- Carries the thumb's swing motor and front pivot inside a child's prosthetic hand, above two palm motors.
- Coordinates in mm: x to the little finger, y to the wrist, z to the palm.
- Rests on the frame at z=21: M2 screws at (-26.2,-10), (10.2,-13.5), (10.2,-28.5). A palm motor's lug, with an M2 thread in the frame below it, lies under (-26,-21.3).
- Parts of the palm motors stand above z=21: a 4 mm screw head at (10,-21.3), up to 22.6; a 12.8 mm spool along y at x=-15.5, from y=-31.3 to -27.4, up to 22.4; an 11.8 mm spool along x at y=-40.7, from x=5.4 to 15.8, whose posts sweep up to 22.4; a motor's lead, three 0.8 mm wires side by side along y, which rises on past the frame at (10,-7).
- The swing axis runs through (-29.5,0,34), yawed 12° from y. The motor, 23×8×16.5, has its output on it; its case starts 5.2 ahead of that point and droops 15°.
- The thumb's front bearing, 6×10×3, sits 29.9 to 32.9 ahead. It takes 44 N of thrust (112 N at stall) and 18 N sideways.
- The thumb's tendon, in a 2 mm liner bent to 6 mm radius, rises from (-21,-29,16) and leaves through that bearing.
- The thumb's 14 mm barrel swings 95° ahead of it.
- The palm cover must lift off past the thumb; one M2.5 screw holds it at (2.2,-38.4,26.2).
- 30 a year.

The swing motor and the pivot must share one axis, so I put both on one piece. It is sintered in PA12, lying on its plate, which is 2 mm thick.

Two posts of 5.8 mm take the motor's lugs. The pivot stands on a pillar 7.2 mm wide that ends in a 5.8 mm stub. That leaves 0.1 mm for epoxy inside the 6 mm bearing, and the thumb itself lines the bearing up while the epoxy sets. The pillar's round end is 7.2 mm across and touches the inner ring only.

The liner's bend lies in a groove that is open toward the wrist, so it can be laid in.

A pinch tries to lift the pillar, so its foot is held by a fourth screw that goes on through the palm motor's lug into the frame. I still expect some lift there and will measure it.

The floor of the hollow in which the barrel swings is part of the deck, with 0.3 mm of play to the palm cover. If it were part of the cover, the thumb would trap the cover.

The part in CadQuery (millimetres):

```python
"""Deck."""

import math
import cadquery as cq

WALL = 1.6
GAP = 0.2  # between printed pieces that stand still
LEAD = 0.3  # lead-in of seats and sockets
INSERT_WALL = 1.0  # a heat-set insert is so much wider than its thread
WRIST_Y = 1
PALM_ROWS = [
    (WRIST_Y, -34, 31.5, 7, 37.2, 4, 0.13, (3.4, 9, 4.5)),
    (-8, -33.1, 33.2, 5.6, 37.3, 3.1, 0.13, (3.4, 9.1, 4.5)),
    (-17, -32, 34.4, 4.6, 37, 1.7, 0.15, (3.4, 8.9, 4.5)),
    (-26, -31.1, 35, 4, 35.6, 0.1, 0.17, (3.5, 8.1, 4.5)),
    (-35, -30.6, 35.2, 3.9, 32.6, -0.4, 0.12, (3.6, 6.5, 4.5)),
    (-44, -30.4, 35.3, 4, 29.7, -0.6, 0.05, (3.9, 5.1, 4.5)),
    (-53, -30.1, 35.1, 4.2, 27.8, -0.9, 0.02, (4.2, 4.6, 4.5)),
    (-62, -29.7, 34.4, 4.3, 26.3, -1.3, 0.01, (4.6, 4.3, 4.5)),
    (-71, -29.2, 33.3, 4.6, 24.9, -1.5, 0.01, (4.8, 4.2, 4.5)),
    (-80, -28.7, 32, 4.9, 23.5, -1.5, 0.01, (5, 4.2, 4.5)),
]
SEAM_Z, SEAM_SLOPE = 21.7, (2.9, -4.5)  # the covers meet on a plane that falls toward the fingers and the thumb
DECK_POST = (2.2, -38.4, 28.8)
PAD_DEPTH, POST_R = 2.6, 2.9
LINER_D = 2
LINER_WAY = 2.4
LINER_FLARE = 0.6
SWIVEL_AT = (-29.5, 0, 34)
SWIVEL_YAW = 12
SCOOP_X, SCOOP_Y, SCOOP_Z, SCOOP_R, TRAY_PLAY = 7.7, (-59.5, -28.7), -7.8, 7, 0.3
PILLAR_Y = (-28.8, -23)
PILLAR_W = 7.2
PIVOT_Y = -29.9
THUMB_LINER_R, SWIVEL_LINER_TURN, SWIVEL_LINER_LEAN, SWIVEL_LINER_TAIL = 6, 108, 7, 3.5
DRIVE_BEARING = (6, 10, 3)
BED = 0.1
MICRO = (23, 8, 16.5, 4.2, 1, 4, 4)
SERVO_LUGS, MICRO_LUGS = [(10.5, -5, -4.5), (-25.5, -5, -4.5)], [(-21.5, -1, -11), (-11, -1, -19.2)]
LUG_T = 2
LUG_R = 2.6
SERVO_Z = 16
DECK_Z = (21, 23)
THUMB_SERVO_AT, MICRO_Y, MICRO_DROOP = (-15.5, -25.8, SERVO_Z), -5.2, 15
DECK_SCREWS = [(-26.2, -10), (10.2, -13.5), (10.2, -28.5)]
PILLAR_GRIP, PILLAR_HOLE = 5, 2.6  # a screw through the deck and the thumb servo's lug holds the pillar down against a pinch
THUMB_SPOOL_D = 11
HEAD_ROOM = 4.2
ORIGIN, X_AXIS, Y_AXIS, Z_AXIS = (0, 0, 0), (1, 0, 0), (0, 1, 0), (0, 0, 1)
TO_Y = cq.Location(ORIGIN, X_AXIS, -90)
FROM_Y = cq.Location(ORIGIN, X_AXIS, 90)
SWIVEL = cq.Location(SWIVEL_AT, Z_AXIS, SWIVEL_YAW)
THUMB_SERVO = cq.Location(cq.Plane(THUMB_SERVO_AT, (-1, 0, 0), (0, -1, 0)))
MICRO_SERVO = SWIVEL * cq.Location(ORIGIN, Y_AXIS, MICRO_DROOP) * cq.Location(cq.Plane((0, MICRO_Y, 0), (-1, 0, 0), (0, 1, 0)))
SEAM = cq.Location((0, 0, SEAM_Z), X_AXIS, SEAM_SLOPE[0]) * cq.Location(ORIGIN, Y_AXIS, SEAM_SLOPE[1])
LUG_SEATS = [THUMB_SERVO * cq.Location((px, py + LUG_T, pz)) * FROM_Y for px, py, pz in SERVO_LUGS]
PILLAR_SCREW = LUG_SEATS[0] * cq.Location((0, 0, PILLAR_GRIP))
MICRO_SEATS = [MICRO_SERVO * cq.Location(p) * TO_Y for p in MICRO_LUGS]
PIVOT_END = PIVOT_Y - DRIVE_BEARING[2]
SWIVEL_LINER = SWIVEL * cq.Location(ORIGIN, Y_AXIS, -SWIVEL_LINER_LEAN)


def placed(body, place):
    return cq.Workplane(obj=body.val().moved(place))


def block(x, y, z):
    """A box between two values of each coordinate."""
    return cq.Workplane(origin=(x[0], y[0], z[0])).box(x[1] - x[0], y[1] - y[0], z[1] - z[0], centered=False)


def rod(d, start, end):
    run = cq.Vector(end) - cq.Vector(start)
    return cq.Workplane(cq.Plane(start, normal=run)).circle(d / 2).extrude(run.Length)


def turned(profile):
    """A body of revolution about z, from (radius, z) corners."""
    return cq.Workplane("XZ").polyline(profile).close().revolve(360, (0, 0, 0), (0, 1, 0))


def bore(d, depth, lead=LEAD):
    """A hole from z = 0 down, with a lead-in at its mouth."""
    r = d / 2
    return turned([(0, 0), (r + lead, 0), (r, -lead), (r, -depth), (0, -depth)])


def insert_hole(thread, length):
    return bore(thread + INSERT_WALL, length + 1, 0.15)


def section(y, left, right, back, palm, lean, fall, fullness, count, step):
    """A closed outline across y. Fullness of the back and of both palm corners: 2 is an ellipse, 8 nearly square."""
    points = []
    for k in range(count):
        across, up = math.sin(2 * math.pi * k / count), -math.cos(2 * math.pi * k / count)
        n = fullness[0 if up < 0 else 1 if across < 0 else 2]
        reach = (abs(across) ** n + abs(up) ** n) ** (-1 / n)
        u, w = across * reach, up * reach
        x = left + (right - left) * (u + 1) / 2 - lean * w * (1 - u) / 2
        points.append(cq.Vector(x, y, back + (palm - fall * x - back) * (w + 1) / 2))
    slopes = [
        (points[k - 2] - points[k - 1] * 8 + points[(k + 1) % count] * 8 - points[(k + 2) % count]) * (1 / 12)
        for k in range(count)
    ]
    runs = [[k % count for k in range(start, start + step + 1)] for start in range(step // 2, count, step)]
    return cq.Wire.assembleEdges(
        [
            cq.Edge.makeSpline(
                [points[k] for k in run],
                tangents=[slopes[run[0]], slopes[run[-1]]],
                parameters=[float(t) for t in range(step + 1)],
                scale=False,
            )
            for run in runs
        ]
    )


def flare_place(path):
    """At the mouth of a liner's flare, with z pointing out of it."""
    along = path.tangentAt(0)
    return cq.Location(cq.Plane(path.positionAt(0) - along * LINER_FLARE, normal=along * -1))


def liner_way(path):
    """Clear all round the liner, and countersunk for its flare."""
    way = cq.Workplane(cq.Plane(path.positionAt(0), normal=path.tangentAt(0))).circle(LINER_WAY / 2).sweep(path)
    return way.union(placed(bore(LINER_WAY, LINER_FLARE, 0.42), flare_place(path)))


def palm_body(inset=0):
    """The outer shape, or a room that lies so far inside it."""
    rows = [
        (y + (0.5 if inset and y == WRIST_Y else 0), left + inset, right - inset, back + inset, palm - inset * 1.03, *rest)
        for y, left, right, back, palm, *rest in PALM_ROWS
    ]
    sections = [section(*row, 48, 4) for row in rows]
    body = cq.Workplane()
    for k in range(0, len(rows) - 1, 3):
        body = body.union(cq.Workplane(obj=cq.Solid.makeLoft(sections[k : k + 4])))
    return body


def scoop(grow=0):
    """The hollow in which the barrel turns and the thumb bends."""
    hollow = (
        block((-25, SCOOP_X + grow), (SCOOP_Y[0] - grow, SCOOP_Y[1] + grow), (SCOOP_Z - grow, 20))
        .edges("(>X and <Y) or (>X and <Z) or (<Y and <Z)")
        .fillet(SCOOP_R + grow)
    )
    return placed(hollow, SWIVEL)


def scoop_plan(grow, z=(-30, 20)):
    """The scoop's outline, seen from the palm."""
    prism = (
        block((-25, SCOOP_X + grow), (SCOOP_Y[0] - grow, SCOOP_Y[1] + grow), z)
        .edges(">X and <Y")
        .fillet(SCOOP_R + grow)
    )
    return placed(prism, SWIVEL)


def tray():
    """The floor of the scoop. It is part of the deck, so that the palm cover lifts off past the thumb."""
    room = scoop_plan(0).intersect(palm_body(WALL)).cut(scoop(WALL))
    return (
        scoop_plan(-TRAY_PLAY, (-30, -5.2))
        .intersect(palm_body())
        .cut(scoop())
        .cut(room)
        .cut(placed(block((-60, 60), (-100, 20), (-40, GAP / 2)), SEAM))
    )


def swivel_liner_path():
    """From its flare in the end of the stub, on the swivel axis, down toward the thumb's spool."""
    start, r, turn = PIVOT_END + LINER_FLARE, THUMB_LINER_R, math.radians(SWIVEL_LINER_TURN)
    middle, bend = ((start + r * math.sin(a), r * math.cos(a) - r) for a in (turn / 2, turn))
    end = (bend[0] + SWIVEL_LINER_TAIL * math.cos(turn), bend[1] - SWIVEL_LINER_TAIL * math.sin(turn))
    return cq.Workplane("YZ").moveTo(start, 0).threePointArc(middle, bend).lineTo(*end).wire().val()


def servo_room(sizes, play=GAP):
    length, thick, high, axis = sizes[:4]
    return block((axis - length - play, axis + play), (-thick / 2, thick / 2), (-high - play, play))


under, top = DECK_Z
(front, rear), half, path = PILLAR_Y, PILLAR_W / 2, swivel_liner_path()
x, y, z = DECK_POST

# cradle of the swivel servo
deck = placed(block((-20, -4), (-16, -MICRO[1] / 2), (-12.5, -9.5)), MICRO_SERVO)
for seat in MICRO_SEATS:
    deck = deck.union(placed(rod(2 * POST_R, (0, 0, -14), (0, 0, 0)), seat))
deck = deck.cut(placed(servo_room(MICRO), MICRO_SERVO))

# pillar of the swivel bearing
for piece in (
    rod(PILLAR_W, (0, rear, 0), (0, PIVOT_Y, 0)),
    block((-half, half), PILLAR_Y, (-14, 0)),
    block((-half, 10), (rear - 3, rear), (-14, -2.4)),
):
    deck = deck.union(placed(piece, SWIVEL))

# its stub, on which the bearing is bedded in epoxy, lined up by the carrier
r, long = DRIVE_BEARING[0] / 2 - BED, DRIVE_BEARING[2]
stub = turned([(0, 0), (r, 0), (r, long - LEAD), (r - LEAD, long), (0, long)])
deck = deck.union(placed(stub, SWIVEL * cq.Location((0, PIVOT_Y, 0)) * FROM_Y))
deck = deck.cut(block((-100, 100), (-100, 100), (-50, top - 1)))

outline = [
    (-28.6, -3.4),
    (-28.6, -27.6),
    (-23, -26.6),
    (-6, -26.6),
    (-1.5, -32),
    (-1.5, y),
    (x + POST_R, y),
    (x + POST_R, -31.6),
    (13, -31.6),
    (13, -10),
    (6.5, -10),
    (6.5, -3.4),
]
window = (
    cq.Workplane(origin=(1.5, -20, under))
    .box(7, 12, top - under, centered=(True, True, False))
    .edges("|Z")
    .fillet(2)
)
plate = (
    cq.Workplane(origin=(0, 0, under))
    .polyline(outline)
    .close()
    .pushPoints(DECK_SCREWS)
    .circle(1.15)
    .extrude(top - under)
    .cut(window)
)
deck = deck.union(plate).union(rod(2 * POST_R, (x, y, under), (x, y, z - PAD_DEPTH))).union(tray())

# the tray's root passes under the palm cover's wall
for x1, z0 in ((-0.6, under + GAP), (4.5, top + 0.2)):
    root = block((-4.6, x1), (SCOOP_Y[1] - 4, rear), (z0 - SWIVEL_AT[2], SCOOP_Z - 0.5))
    deck = deck.union(placed(root, SWIVEL))

deck = deck.cut(bore(2.5 + INSERT_WALL, 4.2, 0.15).translate((x, y, z - PAD_DEPTH)))
for seat in MICRO_SEATS:
    deck = deck.cut(placed(insert_hole(2, 3), seat)).cut(placed(block((-3.3, 3.3), (-3.3, 3.3), (0, 5)), seat))

# the pillar's foot, and the way of its screw
deck = (
    deck.union(placed(block((-2 * LUG_R, LUG_R), (-LUG_R, LUG_R), (LUG_T - PILLAR_GRIP, 0)), PILLAR_SCREW))
    .cut(placed(rod(PILLAR_HOLE, (0, 0, -PILLAR_GRIP), (0, 0, 0)), PILLAR_SCREW))
    .cut(placed(rod(HEAD_ROOM + 2 * GAP, (0, 0, 0), (0, 0, 15)), PILLAR_SCREW))
)

# over the head of the thumb servo's other screw
deck = deck.cut(placed(block((-3.2, 3.2), (-2.3, 2.3), (0, 4.3)), LUG_SEATS[1]))
deck = deck.cut(placed(rod(THUMB_SPOOL_D + 3, (0, 0, 0.5), (0, 0, 8)), THUMB_SERVO))

# the liner's bend lies in a groove that is open toward the wrist
start, end = path.positionAt(0), path.positionAt(1)
way = block((-LINER_D / 2, LINER_D / 2), (front, rear + 1), (-THUMB_LINER_R - 2, 0)).cut(
    rod(2 * THUMB_LINER_R, start + cq.Vector(-2, 0, -THUMB_LINER_R), start + cq.Vector(2, 0, -THUMB_LINER_R))
)
for cut in (way, liner_way(path), rod(LINER_WAY, end, end + path.tangentAt(1) * 4)):
    deck = deck.cut(placed(cut, SWIVEL_LINER))

result = deck
```
